The nose of a toy camera drone has a hole for the lens, and the gap round the lens needs a neat ring that also steadies the barrel. Measure along the lens axis from the body's front face, forward positive.

- Lens barrel: 6 mm diameter, from −2.2 mm, where the camera's square holder begins, to +1.9 mm.
- Body: nose wall 1 mm thick, with a round hole, 8 mm across in the lower half and 8.1 mm in the upper. The wall is split across the hole, so the ring can be laid in before the upper half closes.
- The ring must not come out forward or slip back, and must not cut into the picture.
- It goes on the camera by hand, before the camera is fitted.
- 50,000 a year, at low cost.

Because the nose wall splits across the hole, the ring can hold itself with a groove and needs no glue or screw. An 8 mm neck, 1.2 mm long, takes the 1 mm wall between two 9 mm flanges. The rear flange ends at −2.2 mm, against the camera's holder.

The bore is 6.1 mm, with three rounded ribs along it that reach in to 5.92 mm and grip the 6 mm barrel. The bore has a 0.3 mm lead-in at the back, and the ribs slope up to their full height 0.6 mm further in, so that the ring starts by hand. A plain 5.92 mm bore is too tight to go fully on by hand: on a full 6 mm barrel the 0.08 mm of interference presses with about 7 MPa on 57 mm², which at a friction of 0.2 takes some 80 N. The ribs crush a little and bend the ring instead of stretching it. Of the 0.04 mm that each has to yield, about 0.01 mm is crushing; for the other 0.03 mm the ring gives about 0.001 mm per newton. So each rib presses with some 30 N, and at the same friction the three take about 18 N. The front stands 1.1 mm out of the nose and is bevelled. The barrel ends 0.8 mm further forward, so the ring stays out of the picture.

It is moulded in ABS. The groove would lock it in a mould that opened along the axis, so the mould parts through the axis and slides from both ends form the bore.

The model, in CadQuery:

```python
"""Lens bezel."""

import cadquery as cq

WALL = 1
PLAY = 0.1
LEAD_IN = 0.3
BEZEL_D = 9
BEZEL_OUT = 1.1
BEZEL_NECK_D = 8
BEZEL_NECK_L = 1.2
BARREL_D = 6
BARREL_GRIP = 0.08  # interference of the crush ribs
BEZEL_RIBS = 3
BEZEL_RIB_D = 0.8

bore, neck, rim = (BARREL_D + PLAY) / 2, BEZEL_NECK_D / 2, BEZEL_D / 2
back = -BEZEL_NECK_L - WALL
bezel = (
    cq.Workplane("XZ")
    .polyline([(bore + LEAD_IN, back), (rim, back), (rim, -BEZEL_NECK_L), (neck, -BEZEL_NECK_L), (neck, 0), (rim, 0), (rim, 0.3),
               (rim - 0.6, BEZEL_OUT), (bore, BEZEL_OUT), (bore, back + LEAD_IN)])
    .close()
    .revolve(360, (0, 0), (0, 1))
)

# crush ribs, so that the ring goes on by hand
rib = (
    cq.Workplane("XZ")
    .moveTo(0, back + LEAD_IN)
    .lineTo(BEZEL_RIB_D / 4, back + LEAD_IN)
    .lineTo(BEZEL_RIB_D / 2, back + 3 * LEAD_IN)  # lead-in
    .lineTo(BEZEL_RIB_D / 2, BEZEL_OUT)
    .lineTo(0, BEZEL_OUT)
    .close()
    .revolve(360, (0, 0), (0, 1))
    .val()
)
ribs = (
    cq.Workplane("XY")
    .polarArray((BARREL_D - BARREL_GRIP + BEZEL_RIB_D) / 2, 0, 360, BEZEL_RIBS)
    .eachpoint(lambda loc: rib.moved(loc))
)

result = bezel.union(ribs)
```
